- Job: in the first gear stage of a driven wheel, this part stands still on the axle and holds the pins of three planet gears.
- Datum: the axle's centreline and the face towards the planets.
- Axle: 20 mm, with one 6 × 6 × 12 mm key centred 6.5 mm behind the face; the key's top is 12.5 mm from the centreline.
- Planet pins: three, 120° apart on a 48.75 mm radius. Their shanks are 10.04 mm and their 14 mm collars rest on the face.
- Endways: a circlip lies against the face. A bearing's inner ring starts 14 mm behind it, and shims fill what is left. The bearing's outer ring turns and must not be touched.
- Room: a turning drum, 172 mm inside, with its floor 15 mm behind the face.
- Load: 34 N m at peak, in both directions, in grease.
- 400 a year.

The peak torque puts 34 / 3 / 0.04875 = 232 N on each pin, so the pins need a firm hold more than a thick plate. I turn a disc of 42CrMo4, 118 mm across and 8 mm thick, and ream three 10 mm holes for a press fit. That leaves 5.25 mm of metal outside each hole.

A 34 mm hub makes the part 13 mm long at the bore, so the whole 12 mm key bears. Its force is about 34 / 0.011 = 3.1 kN and the pressure on its side, of which 2.5 mm stands out of the axle, about 103 MPa, low for this steel. A 1 mm shim then fits between hub and bearing and keeps the hub off the outer ring. The keyway is broached on both sides of the bore; one key fills one of them.

Three 24 mm windows between the pins take out 85 g and leave 9 mm to the hub and to the rim.

The model, in CadQuery:

```python
"""Carrier."""

import cadquery as cq

CHAMFER = 0.5
AXLE_D = 20
GEAR_M = 1.25
SUN_TEETH = 24
PLANET_TEETH = 54
PLANETS = 3
PLANET_R = GEAR_M * (SUN_TEETH + PLANET_TEETH) / 2
CARRIER_D = 118
CARRIER_T = 8
CARRIER_HUB_D = 34
CARRIER_L = 13
CARRIER_WINDOW_D, CARRIER_WINDOW_R = 24, 38
PIN_D = 10
KEY_W = 6
KEY_WAY = 2.8


def chamfered(*corners):
    """The half section of a turned piece from corners (r, z), or (r, z, chamfer)."""
    points, out = [cq.Vector(*c[:2]) for c in corners], []
    for k, (c, p) in enumerate(zip(corners, points)):
        near = (points[k - 1], points[(k + 1) % len(points)])
        out += [p + (q - p).normalized() * c[2] for q in near] if len(c) > 2 else [p]
    return [(p.x, p.y) for p in out]


CARRIER_BORE = AXLE_D + 0.02
CARRIER_PLATE = [(CARRIER_BORE / 2, 0, 0.3), (CARRIER_D / 2, 0, CHAMFER), (CARRIER_D / 2, -CARRIER_T, CHAMFER), (CARRIER_HUB_D / 2, -CARRIER_T, 1)]
CARRIER_SECTION = chamfered(*CARRIER_PLATE, (CARRIER_HUB_D / 2, -CARRIER_L, CHAMFER), (CARRIER_BORE / 2, -CARRIER_L, 0.3))


def make_carrier():
    keyway = cq.Workplane("XY").box(AXLE_D + 2 * KEY_WAY, KEY_W, 3 * CARRIER_L)
    return (
        cq.Workplane("XZ")
        .polyline(CARRIER_SECTION)
        .close()
        .revolve(360, (0, 0, 0), (0, 1, 0))
        .copyWorkplane(cq.Workplane("XY"))
        .polarArray(PLANET_R, 0, 360, PLANETS)
        .hole(PIN_D)
        .polarArray(CARRIER_WINDOW_R, 180 / PLANETS, 360, PLANETS)
        .hole(CARRIER_WINDOW_D)
        .cut(keyway)
    )


result = make_carrier()
```
